- Holds a round lamp of about 40 g down in two plastic saddles inside a flooded fairing. The lamp must not slide, turn or rattle.
- Datum: the lamp's axis, which lies level.
- The lamp has a groove 8.1 mm wide, with its floor at a radius of 14.5 mm. A rubber ring of 2.5 mm cord sits in the middle of it and stands out to 15.5 mm. It should be squeezed by about a quarter of its cord.
- The saddles support the lamp from below, in the same groove.
- Two plastic bosses take 2.9 mm tapping screws from above, 21 mm either side of the axis. Their tops are 18 mm below it on one side and 3 mm below on the other.
- Moulded bosses and lamp vary by a few tenths of a millimetre.
- It goes on from above, after the lamp. Salt water.
- 8,000 a year.

Coming from above onto two bosses, the natural shape is an open U with an ear on each side. I cut a strip of 316 sheet, 0.91 mm thick, form it over a mandrel and passivate it for salt water.

The inside radius is 14.9 mm. It squeezes the rubber ring by 0.6 mm, or 24% of the cord, and stays 0.4 mm off the lamp's metal. The rubber takes up the tolerances, stops rattle and grips the lamp against turning.

The strip is 7.6 mm wide. In the 8.1 mm groove that leaves 0.25 mm each side, so the lamp can't slide endwise. One leg runs 15 mm lower than the other to meet its boss. The ears turn outward on a small bend, whose rounded outside leads the band over the rubber as it comes down.

The ears' holes are 3.6 mm for 2.9 mm screws, so the band settles on the lamp before it is tightened.

The part in build123d (millimetres):

```python
"""Lamp band."""

import math
from build123d import *

def sin(degrees):
    return math.sin(math.radians(degrees))


def cos(degrees):
    return math.cos(math.radians(degrees))


def tan(degrees):
    return math.tan(math.radians(degrees))


DRAFT = 0.75
SETTING_HOLE = 3.6
STRAP_T = 0.91
BAND_W = 7.6
BAND_R = 14.9
BAND_SCREW_X = 21
BAND_EARS_Z = (-18, -3)


def outline(corners):
    """A flat face through its corners: (x, y), or (x, y, radius) where the corner is rounded."""
    if sum(a[0] * b[1] - a[1] * b[0] for a, b in zip(corners, corners[1:] + corners[:1])) < 0:
        corners = corners[::-1]
    points, spans = [Vector(*c[:2]) for c in corners], []
    for k, (corner, point) in enumerate(zip(corners, points)):
        back, on = (points[k - 1] - point).normalized(), (points[(k + 1) % len(points)] - point).normalized()
        radius, half = corner[2] if len(corner) > 2 else 0, back.get_angle(on) / 2
        spans.append([point + back * radius / tan(half), point + (back + on).normalized() * (radius / sin(half) - radius), point + on * radius / tan(half)] if radius else [point])
    edges = []
    for span, following in zip(spans, spans[1:] + spans[:1]):
        if len(span) == 3:
            edges.append(Edge.make_three_point_arc(*span))
        if (span[-1] - following[0]).length > 1e-6:
            edges.append(Edge.make_line(span[-1], following[0]))
    return Face(Wire(edges))


def peg(at, d, start, end, draft=DRAFT):
    """An upright round of diameter d at height start, which widens by the draft toward end."""
    plane, length = Plane((*at, start), z_dir=(0, 0, end - start)), abs(end - start)
    return Solid.make_cone(d / 2, d / 2 + length * tan(draft), length, plane) if draft else Solid.make_cylinder(d / 2, length, plane)


def turns(line):
    """The angle by which a line of (x, z, inside radius) points turns to the left at each corner."""
    ways = [Vector(b[0] - a[0], b[1] - a[1]) for a, b in zip(line, line[1:])]
    return [math.degrees(math.atan2(a.cross(b).Z, a.dot(b))) for a, b in zip(ways, ways[1:])]


BAND_LINE = [(-BAND_SCREW_X - 3.8, BAND_EARS_Z[0], 0), (-BAND_R, BAND_EARS_Z[0], STRAP_T), (-BAND_R, BAND_R, BAND_R), (BAND_R, BAND_R, BAND_R), (BAND_R, BAND_EARS_Z[1], STRAP_T), (BAND_SCREW_X + 3.8, BAND_EARS_Z[1], 0)]
BAND_HOLES = [(way * BAND_SCREW_X, z, SETTING_HOLE) for way, z in zip((-1, 1), BAND_EARS_Z)]
line = BAND_LINE
width = BAND_W
holes = BAND_HOLES

under, over = [], []
for k, ((x, z, radius), turn) in enumerate(zip(line, [0, *turns(line), 0])):
    a, b = line[max(k - 1, 0)], line[max(k, 1)]
    up = Vector(b[0] - a[0], b[1] - a[1]).normalized().rotate(Axis.Z, 90 + turn / 2) * STRAP_T / cos(turn / 2)
    under.append((x, z, radius + STRAP_T * (turn > 0)))
    over.append((x + up.X, z + up.Y, radius + STRAP_T * (turn < 0)))
with BuildPart() as strip:
    extrude(Plane.XZ * outline(under + over[::-1]), width / 2, both=True)
    add([peg((x, 0), d, z, z + STRAP_T, 0) for x, z, d in holes], mode=Mode.SUBTRACT)

result = strip.part
```
